A gear motor of 17 kg sits in the tail of a sheet-metal pod on a tracked vehicle. One end of it is bolted to a vertical steel plate, which takes the drive's torque and the chain's pull. Please design the support that carries its other end and ties the pod's thin floor to that plate.

Take distances outward from the plate's face, and fore and aft from the gearbox axis. The support is welded to the plate, which is 112 mm wide there. The floor lies on top of it, with its underside 0.5 mm above your support's top. One M6 screw holds the floor at 48.5 mm, on the axis. Two more hold the gearbox's foot through the floor at 172.5 mm, 18 mm to either side. The floor's outer lip begins at 243.5 mm, and the track runs about 115 mm below the floor.

Allow for three times the motor's weight. Splashed mud is normal. We build 1,000 a year.

I treat the support as a cantilever and let it carry the whole motor: 3 × 17 × 9.81 = 500 N at 172.5 mm, or 86 Nm at the plate.

A flat S355 tube of 60 × 20 × 2 mm has a section modulus of about 2,000 mm³, so the root sees 43 MPa. Laid flat, it takes little height above the track, and its 60 mm width holds both foot screws, which are 36 mm apart.

It is sawn square at 225 mm and butt-welded to the plate. That carries it past the foot screws and under most of the floor, yet 18 mm short of the lip. Three 9 mm holes in the top wall take M6 rivet nuts; their thin heads make up the 0.5 mm under the floor. The bottom wall stays whole. Sawing and drilling need no special tool beyond a jig.

CAD program (build123d, mm):

```python
"""Drive arm. It ties the drive plate to the pod's floor, and carries the gearbox's foot.

x points outward from the pod's middle, which lies 118.5 mm out from the plate's face.
y = 0 is the gearbox axis, and z = 0 is the tube's mid-height.
"""

from build123d import *

PLATE = 2
NUT_HOLE = 9
FOAM_GAP = 1.5
SPROCKET_Y = 655
DRIVE_PLATE = 8
POST = (60, 20, 2)
ARM_BOLT = 70
POD_HALF = 130
CORE = POD_HALF - PLATE - FOAM_GAP
DRIVE_ARM_SPOTS = [(-ARM_BOLT, SPROCKET_Y), (54, SPROCKET_Y - 18), (54, SPROCKET_Y + 18)]
TOP = Plane.XY
SIDE = Plane.YZ


def discs(plane, d, spots=((0, 0),)):
    with BuildSketch(plane) as sketch:
        with Locations(*spots):
            Circle(d / 2)
    return sketch.sketch


def box_section(plane, width, height, wall):
    with BuildSketch(plane) as sketch:
        RectangleRounded(width, height, 2 * wall)
        RectangleRounded(width - 2 * wall, height - 2 * wall, wall, mode=Mode.SUBTRACT)
    return sketch.sketch


CUT = Mode.SUBTRACT

with BuildPart() as p:
    extrude(box_section(SIDE.offset(DRIVE_PLATE - CORE), *POST), 2 * CORE - POST[1] - DRIVE_PLATE)
    extrude(discs(TOP, NUT_HOLE, [(x, y - SPROCKET_Y) for x, y in DRIVE_ARM_SPOTS]), POST[1], mode=CUT)

result = p.part
```
